- Body of a drone's tilting camera, and the only way out for its heat: 1.5 W. 60 a year, outdoors.
- Datum: camera's centre on the pitch axis; lens forwards, x to the right as seen from in front of the lens. Left and right below are meant so too.
- Module: 16 × 16 mm, from 4 to 11 mm ahead, inserted from the front. A separate face closes the front at 13 mm.
- An 11 mm round post brings the heat straight back from the module.
- Right: a 15 mm motor seats at x = 12.5, with two M1.6 screws 4.5 mm either side of the axis, driven from the left. Leads enter along the axis in a 4 mm sleeve.
- Left: a 3 mm pin ends at x = −13. Its bearing, not this piece, must line it up.
- Room: yoke arms at x = ±17.5; 19.4 mm radius about the pitch axis. It tilts 90 degrees either way.

Heat decides the material. The outside measures about 0.0037 m², so in still air 1.5 / (0.0037 × 12) gives a rise of some 34 K, provided that the heat spreads over all of it. Aluminium does that, and black anodising helps it radiate. Plastic would keep the heat at the post.

The body is a 27 mm cube with rounded corners, milled from 6061 and pocketed from the front. The back is 2 mm thick, with a recess 0.8 mm deep where the post is bonded. Its rear edges are rounded by 3 mm to turn inside the yoke.

Each hub is milled from its own side. On the right, 2 mm of metal remains between pocket and motor for the screws. Their heads lie inside, so two 3.4 mm holes through the left hub let a driver reach them. The post would stand in the driver's way, so it is bonded in only after these screws are tight. The pin's hole is 3.3 mm: glue fills the gap, and the pin stays where its bearing puts it.

The part in build123d (millimetres):

```python
"""Camera housing."""

from functools import cache
from build123d import *

ARM_HEIGHT = 195
M16_CLEAR = 1.8
BOND = 0.1
GIMBAL_Y = -118
GIMBAL_Z = -100
GM_L = 9
GM_SCREW = 4.5
GM_HEAD_ROOM = 3.4
GM_ROOM = 15.6
GM_FLANGE = 2
BOX_FLOOR = 37
ROLL_SEAT = 33
HUB_TO = 16.8
YOKE_OUT = 21.5
CAMERA_SIZE = 27
CAMERA_R = 7
CAMERA_Y = (-13, 14)
CAMERA_ROOM = (21, 23.6)
IDLER_PIN = 3
CAMERA_WALL = 2
CAMERA_EDGE = 3
CAMERA_HUB_D = 18.6
HEAT_POST_D = 11
HEAT_POST_SUNK = 0.8
CAMERA_SLEEVE_D = 4  # lines the hole by which the camera's lead enters its housing
CUT = Mode.SUBTRACT
SIDES = (1, -1)


def discs(d, points, plane):
    with BuildSketch(plane) as sketch:
        with Locations(*points):
            Circle(d / 2)
    return sketch.sketch


def pins(d, points, start, end, plane=Plane.XY, mode=Mode.ADD):
    """Round bosses square to a plane, between two distances from it."""
    extrude(discs(d, points, plane.offset(start)), amount=end - start, mode=mode)


def holes(d, points, start, end, plane=Plane.XY):
    pins(d, points, start, end, plane, CUT)


ORIGIN = [(0, 0)]
ACROSS_Y = Plane(origin=(0, 0, 0), x_dir=(0, 0, 1), z_dir=(0, 1, 0))  # sketch points are (z, x)
CENTRE = Pos(0, 0, ARM_HEIGHT)
GIMBAL = CENTRE * Pos(0, GIMBAL_Y, GIMBAL_Z)
GIMBAL_MOTORS = [GIMBAL * Pos(0, 0, BOX_FLOOR) * Rot(180, 0, 0),
                 GIMBAL * Location(Plane(origin=(0, ROLL_SEAT, 0), x_dir=(1, 0, 0), z_dir=(0, -1, 0))),
                 GIMBAL * Location(Plane(origin=(YOKE_OUT, 0, 0), x_dir=(0, 0, 1), z_dir=(-1, 0, 0)))]
GM_ROTOR_TURN = (0, 90, 0)
FLIP = Rot(180, 0, 0)
GM_SCREWS = [(side * GM_SCREW, 0) for side in SIDES]


def motor_screw_seats(place, through):
    """Clearance holes and counterbores for a gimbal motor's two screws; the motor lies on the +z side of the place."""
    face = Plane(GIMBAL.inverse() * place)
    holes(M16_CLEAR, GM_SCREWS, -GM_FLANGE, 0, face)
    holes(GM_HEAD_ROOM, GM_SCREWS, -through, -GM_FLANGE, face)


GIMBAL_ROTOR_FACES = [motor * Rot(0, 0, turn) * Pos(0, 0, GM_L) * FLIP for motor, turn in zip(GIMBAL_MOTORS, GM_ROTOR_TURN)]


def camera_section(width, height, radius, y):
    with BuildSketch(ACROSS_Y.offset(y)) as sketch:
        RectangleRounded(height, width, radius)
    return sketch.sketch


PIN_HOLE_D = IDLER_PIN + 3 * BOND
CAMERA_FLOOR = CAMERA_Y[1] - CAMERA_WALL
HEAT_POST_FOOT = CAMERA_FLOOR + HEAT_POST_SUNK


@cache
def make_camera_housing():
    """Aluminium, since it is the camera's heat sink. The lens looks towards -y."""
    front, back = CAMERA_Y
    seat = YOKE_OUT - GM_L
    with BuildPart() as housing:
        extrude(camera_section(CAMERA_SIZE, CAMERA_SIZE, CAMERA_R, front), amount=back - front)
        fillet(housing.edges().group_by(Axis.Y)[-1], CAMERA_EDGE)
        pins(CAMERA_HUB_D, ORIGIN, -HUB_TO, HUB_TO, Plane.YZ)
        extrude(camera_section(*CAMERA_ROOM, CAMERA_R - CAMERA_WALL, front), amount=CAMERA_FLOOR - front, mode=CUT)
        holes(HEAT_POST_D + BOND, ORIGIN, CAMERA_FLOOR, HEAT_POST_FOOT, ACROSS_Y)
        holes(GM_ROOM, ORIGIN, seat, HUB_TO, Plane.YZ)
        holes(CAMERA_SLEEVE_D, ORIGIN, 0, seat, Plane.YZ)
        motor_screw_seats(GIMBAL_ROTOR_FACES[2], seat + HUB_TO)
        holes(PIN_HOLE_D, ORIGIN, -HUB_TO, 0, Plane.YZ)
    return housing.part


result = make_camera_housing()
```
